- Job: carry the rear shaft bearing of a wet-rotor circulator, and give the installer a way in to vent the pump and free a stuck shaft.
- Datum: the inner face of the end of a thin stainless can, which has an 18 mm hole and is flat to 26 mm diameter.
- Bearing: an alumina ring, 22.04 mm outside and 14 mm long, gripped with its rear face 2 mm inside the datum.
- Shaft: ends 3 mm inside, with a screwdriver slot. It can shift 1.5 mm backward.
- The rotor's flat end is 21 mm inside.
- Motor housing: its end wall lies 1 to 4 mm outside the datum and has an 18 mm hole, which must centre this part. A plate with an 18.5 mm hole reaches 6 mm.
- Closing screw: M10 × 1, 12 mm long under a 20 mm head, with an O-ring of 10 mm bore and 2 mm cord.
- Water at 2 to 110 °C and 10 bar; no drips in ten seasons.
- Yearly need: 100,000.

One turned piece holds the bearing, passes through can and housing, and takes the closing screw. Ferritic stainless 430 grows little more than alumina: by 110 °C the bearing's 0.04 mm grip loses about 0.006 mm, where 304 would lose about 0.02 mm.

- **Cup:** 26 mm outside with a 22 mm bore 13 mm deep, so the wall is 2 mm and the bearing stands 1 mm proud. The 2 mm floor stops the bearing.
- **Shoulder:** it seats on the flat inside of the can, so water pressure pushes the holder against its seat. The seat alone would leak: an unbroken weld between the nose and the edge of the can's hole, made before the bearing is pressed in, keeps the water out of the motor and the holder from turning with the screw.
- **Nose:** 17.94 mm, a 0.03 mm clearance a side in the housing, which therefore centres the rear bearing.
- **Length:** the nose is 11 mm long. The 12 mm screw then ends 2 mm short of the shaft, or 0.5 mm when the shaft has shifted back.
- **Thread:** M10 × 1 right through the floor. With the screw out, a screwdriver reaches the shaft.
- **Seal recess:** 15 mm across and 1.6 mm deep. The head closes on metal and squeezes the 2 mm cord by 20%.

The part in CadQuery (millimetres):

```python
"""Bearing holder."""

import cadquery as cq

BEARING_D = 22
HOLDER_D, HOLDER_L, HOLDER_FLOOR, NOSE_D, NOSE_L, NOSE_PLAY = 26, 15, 2, 18, 11, 0.06
PLUG_M = 10
PLUG_SEAL_D, PLUG_SEAL_DEPTH = 15, 1.6

result = (
    cq.Workplane("XY")
    .circle(HOLDER_D / 2)
    .extrude(-HOLDER_L)
    .union(cq.Workplane("XY").circle((NOSE_D - NOSE_PLAY) / 2).extrude(NOSE_L))
    .cut(cq.Workplane("XY", origin=(0, 0, -HOLDER_L)).circle(BEARING_D / 2).extrude(HOLDER_L - HOLDER_FLOOR))
    .cut(cq.Workplane("XY", origin=(0, 0, -HOLDER_L)).circle(PLUG_M / 2).extrude(HOLDER_L + NOSE_L))
    .cut(cq.Workplane("XY", origin=(0, 0, NOSE_L)).circle(PLUG_SEAL_D / 2).extrude(-PLUG_SEAL_DEPTH))
)
```
